A robot's forearm has to sit to one side of its upper arm, nearer the middle of the machine. This spacer joins the elbow's output to the forearm. Datum: the output's face, z toward the forearm.
- Output flange 78 mm across, with a 27.95 mm pilot 3 mm high and six M6 threads on a 64 mm circle, the first at 30°.
- Forearm face at z = 71, with a 46 mm recess 4 mm deep. Its six M6 screws come through from the far side into the output's threads.
- Wires leave the output through a 20 mm bore and go on into the forearm.
- Torque 150 N·m at peak; the forearm and its load weigh 15 kg and hang about 100 mm from the output's face.
- Every gram here loads the shoulder. Rain must stay out.
- Quantity: 40 a year.

The job is a stiff, light tube 71 mm long with a true face and pilot at each end. I mill it from 6061-T6 bar, 80 mm across.

A 40 mm bore runs to within 8 mm of the output end. It takes out about 210 g and leaves the wires plenty of room. The 8 mm floor has a 28 mm bore for the output's pilot. At the other end a 45.95 mm spigot, 3 mm high, centres the forearm.

Six flutes take off another 140 g. They lie between the screws, where the wall isn't needed, and leave 4.7 mm outside each 6.6 mm hole. Torsion inside the flutes is only about 3 MPa.

The screws clamp the whole stack and carry torque by friction. At 150 N·m each must hold 780 N; with 6.8 kN of preload a friction of 0.12 is enough. Sealant on both faces keeps the rain out, so that friction has to be tested with it.

CAD program (build123d, mm):

```python
"""Elbow barrel. The fluted spacer that steps the forearm toward the centre line."""

from collections import namedtuple
from dataclasses import dataclass
from math import cos, radians, sin
from build123d import *

BARREL_D, BARREL_L = 80, 71
AXLE_BEARING = (35, 55, 10)
CLEAR = {2: 2.4, 2.5: 2.9, 3: 3.4, 4: 4.5, 5: 5.5, 6: 6.6, 8: 9}
SLIP = 0.05  # comes off every pilot that slides into a bore
Gearmotor = namedtuple("Gearmotor", "head motor shaft boss screws key key_at")
ARM_MOTOR = Gearmotor((32, 55), (32, 100), (9, 28), (15, 2), (22, 3), (3, 3, 16, 1.8), 16)


@dataclass(frozen=True)
class WormJoint:
    """A worm gearbox of the arm: Z along its output, X along the tube, the worm on the +Y side."""
    module: float
    worm_d: float
    thread: float
    seats: tuple
    worm_bearing: tuple
    bearing: tuple
    seal: tuple
    key: tuple
    bore: float
    face: float
    hub: float
    r: float
    barrel: float
    flange: tuple
    bolts: tuple
    tube: float
    socket: tuple
    motor: Gearmotor
    plate: float
    end: float
    front: float
    keys: tuple
    duct: tuple
    clip: tuple
    teeth: int
    shim: float

    centre = property(lambda j: (j.module * j.teeth + j.worm_d) / 2)
    room = property(lambda j: 2 * j.r - 14)
    seat = property(lambda j: j.hub + j.bearing[2])
    back = property(lambda j: -j.seat - 3)
    cover = property(lambda j: j.seat + j.seal[2])
    output = property(lambda j: j.cover + 1 + j.flange[1])
    pilot = property(lambda j: j.bore + 8)
    ring = property(lambda j: j.bearing[0] + 16)
    motor_x = property(lambda j: j.socket[1] + MOTOR_PLATE_T)
    worm_end = property(lambda j: j.socket[1] - 2.5)
    plate_screws = property(lambda j: [polar(j.plate / 2, a) for a in (0, 60, 120, 180, 300)])
    grease_plug = property(lambda j: j.seats[1] - 4)
    keyway_end = property(lambda j: j.motor_x - j.motor.key_at - j.motor.key[2] / 2 - 0.5)
    tube_end = property(lambda j: j.tube - 1)
    clip_screw = property(lambda j: shifted([j.clip], polar(CLIP_REACH, CLIP_TURN + 90)))
    cover_screws = property(lambda j: ring(2 * j.r - 7, 4, 45))
    cap_screws = property(lambda j: ring(j.worm_bearing[1] / 2 + j.barrel, j.bolts[1], 180 / j.bolts[1]))
    output_bolts = property(lambda j: ring(j.bolts[0], j.bolts[1], 180 / j.bolts[1]))


MOTOR_PLATE_T = 4
TWO_KEYS = (0, 180)
ARM_JOINT = WormJoint(module=2, teeth=36, worm_d=22, shim=22, thread=28, seats=(-28, 36), worm_bearing=(15, 32, 9), bearing=AXLE_BEARING,
                      seal=(40, 50, 7), key=(10, 8, 25, 5), keys=TWO_KEYS, bore=20, face=18, hub=13, r=48, end=-48, front=48, barrel=23, flange=(78, 8),
                      bolts=(64, 6, 6), tube=58, socket=(67, 55, 87), motor=ARM_MOTOR, plate=40, duct=(36, -18.5, 9), clip=(14, 32))
CLIP_REACH = 5.2
CLIP_TURN = 35
UP = (Align.CENTER, Align.CENTER, Align.MIN)
DOWN = (Align.CENTER, Align.CENTER, Align.MAX)


def polar(r, angle):
    return r * cos(radians(angle)), r * sin(radians(angle))


def ring(pcd, count, first=0):
    return [polar(pcd / 2, first + 360 * k / count) for k in range(count)]


def shifted(spots, by):
    return [(x + by[0], y + by[1]) for x, y in spots]


def at_z(z):
    return Plane.XY.offset(z)


CENTRE = [(0, 0)]


def holes(plane, spots, d, depth):
    """Holes that sink behind the plane; a negative depth runs in front of it."""
    with Locations(*[plane.location * Pos(*spot) for spot in spots]):
        Cylinder(d / 2, abs(depth), align=DOWN if depth > 0 else UP, mode=Mode.SUBTRACT)


def seat(plane, spot, d, depth):
    """A fitted bore with its 0.5 mm lead-in."""
    holes(plane, [spot], d, depth)
    with Locations(plane.location * Pos(*spot) * Rot(0 if depth > 0 else 180, 0, 0)):
        Cone(d / 2, d / 2 + 0.5, 0.5, align=DOWN, mode=Mode.SUBTRACT)


j = ARM_JOINT
with BuildPart() as barrel:
    with BuildSketch():
        Circle(BARREL_D / 2)
        with PolarLocations(BARREL_D / 2 + 5, 6):
            Circle(13, mode=Mode.SUBTRACT)
    extrude(amount=BARREL_L)
    Cylinder((46 - SLIP) / 2, BARREL_L + 3, align=UP)
    holes(at_z(BARREL_L + 3), CENTRE, 40, BARREL_L - 5)
    seat(at_z(0), (0, 0), j.pilot, -8)
    holes(at_z(BARREL_L), j.output_bolts, CLEAR[6], BARREL_L)

result = barrel.part
```
